- The hand-turned rear nut of a cable connector. It closes a cable clamp and carries the boot.
- Datum: its mouth, which meets the shell's ⌀19.2 mm shoulder when fully home.
- Shell: outside thread M17 × 1, from 2 to 9 mm.
- Clamp: three springy jaws with knees on ⌀9 mm, 18.7 mm from the mouth. The nut must push them inward and forward as it turns. On an 8 mm cable it stops about 3.9 mm short of home.
- Boot: soft, ⌀17.2 mm in front, starts 17 mm from the mouth. Its snap groove is ⌀14.8 mm, 1.5 mm in, and its bore beside that ⌀13.8 mm.
- Cable: up to 8 mm, threaded through from behind.
- Load: 200 N along the cable, through clamp and thread.
- Room: 25 mm across. Keep it light.
- 200,000 a year, -20 to +60 °C.

PA6-GF30 is light and stiff enough for a thread. The nut is moulded along its axis, with slides for the beaded spigot. The thread is tapped afterwards, so the core pulls out straight.

Behind 10.5 mm of thread, a 30° cone narrows from ⌀16 to ⌀8.4 mm. It meets the knees 0.15 mm before the nut is home, so even empty jaws are held. The throat passes an 8 mm cable, and a 1 mm chamfer leads it in.

The outside tapers from 20 to 17.5 mm. Five round ribs and ten shallow flutes give the hand its grip.

The wall is thinnest at the inner end of the thread, about 1 mm. That ring has 56 mm², so the tug makes about 3.6 MPa.

The spigot is ⌀13.8 mm with a bead of ⌀14.8 mm. The bead slopes on the cable side, so the boot snaps on easily, and is square on the other, so it stays.

The part in FreeCAD (millimetres):

```python
"""Bushing."""

from math import radians, sqrt, tan
import FreeCAD as App
import Part
from FreeCAD import Vector

DRAFT = 0.55  # of cores and hidden walls
TAPER = tan(radians(DRAFT))
THREAD_D = 17
PITCH = 1
BUSH_R, BUSH_MID_R, BUSH_END_R, BUSH_L, BUSH_ROUND = 10, 9.65, 8.75, 17, 0.4
RIBS, FLUTES_A_BAY, RIB_R, RIB_PHASE = 5, 2, 1.4, 12
RIB_CREST = [(9.97, 0.6), (9.85, 12), (9.3, BUSH_L)]
FLUTE_W, FLUTE_Y, FLUTE_R = 2.5, 4.5, 9.55
FLUTE_ROUND, FLUTE_H, FLUTE_ANGLE = 0.6, 1, 20
TAP_L, LEAD_IN = 10.5, 0.2
CONE_Y, CONE_ANGLE, CONE_END_R = 12.5, 30, 4.2  # closes the clamp, greased so as not to twist it; its throat passes a cable of 8
INLET_CHAMFER = 1  # leads the cable in from the boot
SPIGOT_R, SPIGOT_L, BEAD_Y, BEAD_H = 6.9, 3.5, 1.5, 0.5  # the boot snaps over it

ORIGIN, X, Y, Z = Vector(0, 0, 0), Vector(1, 0, 0), Vector(0, 1, 0), Vector(0, 0, 1)


def polyline(line):
    """The wire through the points (r, y)."""
    return Part.makePolygon([Vector(r, y, 0) for r, y in line])


def spigot_line(y):
    """The outside of the bushing's beaded spigot, (r, y) from its root at y."""
    return [(SPIGOT_R, y), (SPIGOT_R, y + BEAD_Y), (SPIGOT_R + BEAD_H, y + BEAD_Y), (SPIGOT_R + BEAD_H, y + BEAD_Y + 0.5), (SPIGOT_R - BEAD_H, y + SPIGOT_L)]


def cone_line():
    """The inside of the bushing behind its thread, (r, y): the cone, and the chamfered throat that the cable passes."""
    core_r, end = (THREAD_D - PITCH) / 2, BUSH_L + SPIGOT_L
    y = CONE_Y + (core_r - CONE_END_R) / tan(radians(CONE_ANGLE))
    return [(core_r, CONE_Y), (CONE_END_R, y), (CONE_END_R - (end - y) * TAPER, end - INLET_CHAMFER), (CONE_END_R + INLET_CHAMFER, end), (0, end)]


end, thread_r = BUSH_L + SPIGOT_L, THREAD_D / 2

# the barrelled side, and the round between it and the mouth
side_mid, side_end = Vector(BUSH_MID_R, BUSH_L / 2, 0), Vector(BUSH_END_R, BUSH_L, 0)
side = Part.Arc(Vector(BUSH_R, 0, 0), side_mid, side_end).toShape().Curve
center, radius = side.Center, side.Radius
round_x = center.x + sqrt((radius - BUSH_ROUND) ** 2 - (BUSH_ROUND - center.y) ** 2)
round_center = Vector(round_x, BUSH_ROUND, 0)
outward = (round_center - center).normalize()
round_start = Vector(round_x, 0, 0)
round_mid = round_center + (outward - Y).normalize() * BUSH_ROUND
round_end = center + outward * radius

outline = Part.Wire(
    [
        Part.makeLine(ORIGIN, round_start),
        Part.Arc(round_start, round_mid, round_end).toShape(),
        Part.Arc(round_end, side_mid, side_end).toShape(),
        *polyline([(BUSH_END_R, BUSH_L), *spigot_line(BUSH_L), (0, end), (0, 0)]).Edges,
    ]
)
bushing = Part.Face(outline).revolve(ORIGIN, Y, 360)

# grip: five round ribs, and two flat flutes in each bay
rib = Part.makeLoft(
    [Part.Wire(Part.makeCircle(RIB_R, Vector(0, y, r - RIB_R), Vector(0, -1, 0))) for r, y in RIB_CREST], True, True
)

# a flute has two round corners toward the mouth, and runs out of the side at its other end
half_w, spread = FLUTE_W / 2, FLUTE_H * tan(radians(FLUTE_ANGLE))
corner_x = half_w - FLUTE_ROUND
trough = Part.Face(
    Part.makePolygon(
        [
            Vector(-half_w, FLUTE_ROUND, 0),
            Vector(half_w, FLUTE_ROUND, 0),
            Vector(half_w + spread, FLUTE_ROUND, FLUTE_H),
            Vector(-half_w - spread, FLUTE_ROUND, FLUTE_H),
            Vector(-half_w, FLUTE_ROUND, 0),
        ]
    )
).extrude(Vector(0, BUSH_L / 2 - FLUTE_ROUND, 0))
end_wall = Part.Face(
    Part.makePolygon(
        [
            Vector(-corner_x, 0, 0),
            Vector(-corner_x, FLUTE_ROUND, 0),
            Vector(-corner_x, FLUTE_ROUND, FLUTE_H),
            Vector(-corner_x, -spread, FLUTE_H),
            Vector(-corner_x, 0, 0),
        ]
    )
).extrude(Vector(2 * corner_x, 0, 0))
corner = Part.makeCone(FLUTE_ROUND, FLUTE_ROUND + spread, FLUTE_H, ORIGIN, Z, 90)
corners = [
    corner.rotated(ORIGIN, Z, 180).translated(Vector(-corner_x, FLUTE_ROUND, 0)),
    corner.rotated(ORIGIN, Z, 270).translated(Vector(corner_x, FLUTE_ROUND, 0)),
]
flute = trough.multiFuse([end_wall, *corners]).removeSplitter()
flute = flute.rotated(ORIGIN, X, -DRAFT).translated(Vector(0, FLUTE_Y, FLUTE_R))

places = RIBS * (FLUTES_A_BAY + 1)
for i in range(places):
    angle = RIB_PHASE + i * 360 / places
    if i % (FLUTES_A_BAY + 1):
        bushing = bushing.cut(flute.rotated(ORIGIN, Y, angle))
    else:
        bushing = bushing.fuse(rib.rotated(ORIGIN, Y, angle))

# thread and cone
bore = Part.Face(
    polyline([(0, 0), (thread_r + LEAD_IN, 0), (thread_r, LEAD_IN), (thread_r, TAP_L), (thread_r - PITCH / 2, TAP_L), *cone_line(), (0, 0)])
).revolve(ORIGIN, Y, 360)
bushing = bushing.cut(bore).removeSplitter()

result = bushing
Part.show(result)
```
